A drone's motor needs a mount on top of its arm. Datum: the motor's axis on the mount's underside; x outward along the arm; mm.

1. Two clamps on the arm support the underside at x = ±29, each 6 long, with M2.5 screws at y = ±12.5.
2. The motor, 28 across, stands on top. It has M3 threads at (±8, 0) and (0, ±9.5). Its base is 3.5 thick with windings just above, so no screw may go in deeper than that. Stock screws are 5 long, with 0.5 washers.
3. A clip 6.4 across on the shaft's end must stay free.
4. Three motor leads, 1.8 across, climb from below on the body's side of the motor.
5. Lift is 9 N at up to 9,000 rpm, and the motor must not rock.
6. 200 a year.

Stiffness comes first, so the plate is 6061-T6 rather than a laminate. It is flat and needs only laser cutting and deburring, with the edges of the leads' slot rounded.

The screws fix the thickness at 1.5 mm: 5 - 0.5 - 1.5 leaves 3.0 mm in the motor's 3.5 mm base, short of the windings. Strength allows it. Taken as a beam between the clamps, the plate sees 4.5 × 29 = 130 N mm at the motor's centre, where holes leave 23.6 mm of its 38 mm width. That is 15 MPa.

An 8 mm hole clears the shaft's clip. Slots 20 x 6 mm lie across the plate at x = ±21, and the leads come up through the inner one. That slot's edges have a 0.5 mm radius all round on both faces: shaken against the sharp edges that a laser leaves, the leads could chafe through and short, and the drone would fall. A narrower tail with two slots runs to x = -86. Outline corners have 2.5 mm radii.

CAD program (FreeCAD, mm):

```python
"""Motor plate. Origin under the motor; -x runs toward the body."""

import FreeCAD as App
import Part
from FreeCAD import Vector

M3_PLATE = 3.2  # in plates
M25_CLEAR = 2.9
CLAMP_SPAN = 58
CLAMP_T = 6
CLAMP_SCREW_Y = 12.5
MOTOR_PLATE_T = 1.5
LEAD_EDGE_R = 0.5  # keeps the inner slot from chafing the phase leads
MOTOR_HOLES = [(8, 0), (-8, 0), (0, 9.5), (0, -9.5)]  # 16 x 19 pattern of 22 mm outrunners
SIDES = (1, -1)


def corners(x, y):
    return [(sx * x, sy * y) for sy in (-1, 1) for sx in SIDES]


def hole(x, y, radius):
    return Part.makeCylinder(radius, MOTOR_PLATE_T, Vector(x, y, 0))


def slot(x, length, width, rotation=0):
    h, r = (length - width) / 2, width / 2
    wire = Part.Wire([
        Part.LineSegment(Vector(-h, -r, 0), Vector(h, -r, 0)).toShape(),
        Part.Arc(Vector(h, -r, 0), Vector(h + r, 0, 0), Vector(h, r, 0)).toShape(),
        Part.LineSegment(Vector(h, r, 0), Vector(-h, r, 0)).toShape(),
        Part.Arc(Vector(-h, r, 0), Vector(-h - r, 0, 0), Vector(-h, -r, 0)).toShape(),
    ])
    solid = Part.Face(wire).extrude(Vector(0, 0, MOTOR_PLATE_T))
    solid.Placement = App.Placement(Vector(x, 0, 0), App.Rotation(Vector(0, 0, 1), rotation))
    return solid


end = CLAMP_SPAN / 2 + CLAMP_T / 2 + 0.5
half = [(end, 16), (16, 16), (8, 19), (-8, 19), (-16, 16), (-end - 1, 16), (-end - 6, 13), (-70, 13), (-75, 9), (-86, 9)]
points = [Vector(x, y, 0) for x, y in half + [(x, -y) for x, y in reversed(half)]]
plate = Part.Face(Part.makePolygon(points + points[:1])).extrude(Vector(0, 0, MOTOR_PLATE_T))
upright = [e for e in plate.Edges if abs(e.CenterOfMass.z - MOTOR_PLATE_T / 2) < 0.1]
plate = plate.makeFillet(2.5, upright)

cuts = [hole(0, 0, 4)]  # room for the shaft's clip
cuts += [hole(x, y, M3_PLATE / 2) for x, y in MOTOR_HOLES]
cuts += [hole(x, y, M25_CLEAR / 2) for x, y in corners(CLAMP_SPAN / 2, CLAMP_SCREW_Y)]
cuts += [slot(x, 17, 7) for x in (-48, -70)]
cuts += [slot(x, 20, 6, rotation=90) for x in (-21, 21)]  # ways for the phase leads
plate = plate.cut(cuts)

rim = [
    e for e in plate.Edges
    if abs(e.CenterOfMass.x + 21) < 4 and abs(e.CenterOfMass.y) < 11
    and abs(e.CenterOfMass.z - MOTOR_PLATE_T / 2) > 0.1
]  # of the inner slot
plate = plate.makeFillet(LEAD_EDGE_R, rim)

result = plate
Part.show(result)
```
